- Drives the ball-feeding wheel of a table tennis launcher from a worm gearmotor.
- Mesh: acetal gear, 84 teeth, module 1.5, 20° pressure angle, 7 mm wide, at 84 mm between centres.
- Datum: the end of the shaft's round part, where its flat begins. The gear's teeth lie from 0 to 7 mm.
- Shaft: 8 mm, 7 mm across the flat. The round part is a shoulder at 0; a pinned gear's hub starts at 11 mm and must keep this piece in place.
- Screw heads stand 1.35 mm behind the datum.
- 75 rpm; 0.67 N m in use, 1 N m at the current limit.
- Dry and dusty, greased once. 3,000 a year.

The centre distance fixes 28 teeth: 2 × 84 ÷ 1.5 − 84. At 1 N m the tooth force is 1 ÷ 0.021 = 48 N, which bends a 7 mm wide tooth with about 13 MPa. A moulded plastic gear carries that. PA6 is chosen because it runs against acetal, and unlike plastics wear each other less.

The flat is loaded harder than the teeth. On a web 3 mm thick, its edge pressure would reach about 140 MPa. A 14 mm hub makes the bore 11 mm long and brings this to 39 MPa. The same hub fills the space up to the next gear, so shoulder and neighbour hold the pinion without a clip.

One face is recessed to 32 mm diameter, leaving a 3 mm web and a rim of about 3 mm under the teeth. Even sections shrink evenly and keep the gear round. The bore is 0.06 mm under the shaft's size, for a light press.

The part in CadQuery (millimetres):

```python
"""Feed pinion."""

from math import acos, copysign, cos, degrees, pi, radians, sin, sqrt, tan
import cadquery as cq

DRAFT = 1
PRESS = 0.06
FEED_MODULE = 1.5
PINION_TEETH = 28
FEED_GEAR_X, FEED_GEAR_W = -32, 7
FEED_SHAFT_D = 8
FEED_FLAT = 7
MITRE_HUB = 21


def polar(r, angle):
    return r * cos(radians(angle)), r * sin(radians(angle))


def tapered(d, z0, z1, draft=DRAFT):
    """A round post that narrows from z0 to z1."""
    high = abs(z1 - z0)
    return cq.Workplane(obj=cq.Solid.makeCone(
        d / 2, d / 2 - high * tan(radians(draft)), high,
        cq.Vector(0, 0, z0), cq.Vector(0, 0, copysign(1, z1 - z0)),
    ))


def flatted(d, across):
    """The section of a shaft with a flat toward +x."""
    x = across - d / 2
    y = sqrt(d * d / 4 - x * x)
    return cq.Workplane("XY").moveTo(x, y).threePointArc((-d / 2, 0), (x, -y)).close()


def gear(module, teeth, backlash, phase=0):
    """Involute teeth, 20 degrees. A tooth points to +x, or `phase` pitches further."""
    pitch = module * teeth / 2
    base, tip, root = pitch * cos(radians(20)), pitch + module, pitch - 1.25 * module
    involute = lambda r: tan(acos(min(base / r, 1))) - acos(min(base / r, 1))
    half = lambda r: degrees((pi * module / 2 - backlash) / (2 * pitch) + involute(pitch) - involute(r))
    flank = (base, pitch, tip)
    outline = cq.Workplane("XY")
    for k in range(teeth):
        middle = (k + phase) * 360 / teeth
        rise, fall = ([polar(r, middle + side * half(r)) for r in flank] for side in (-1, 1))
        feet = polar(root, middle - half(root)), polar(root, middle + half(root))
        outline = outline.lineTo(*feet[0]) if k else outline.moveTo(*feet[0])
        outline = (
            outline.lineTo(*rise[0])
            .threePointArc(rise[1], rise[2])
            .lineTo(*fall[2])
            .threePointArc(fall[1], fall[0])
            .lineTo(*feet[1])
        )
    return outline.close()


def make_feed_pinion():
    return (
        gear(FEED_MODULE, PINION_TEETH, 0.15, phase=0.5).extrude(FEED_GEAR_W)
        .cut(tapered(FEED_MODULE * PINION_TEETH - 10, FEED_GEAR_W, 3, 2))
        .union(tapered(14, 2, -MITRE_HUB - FEED_GEAR_X))
        .cut(flatted(FEED_SHAFT_D - PRESS, FEED_FLAT - PRESS).extrude(20))
    )


result = make_feed_pinion()
```
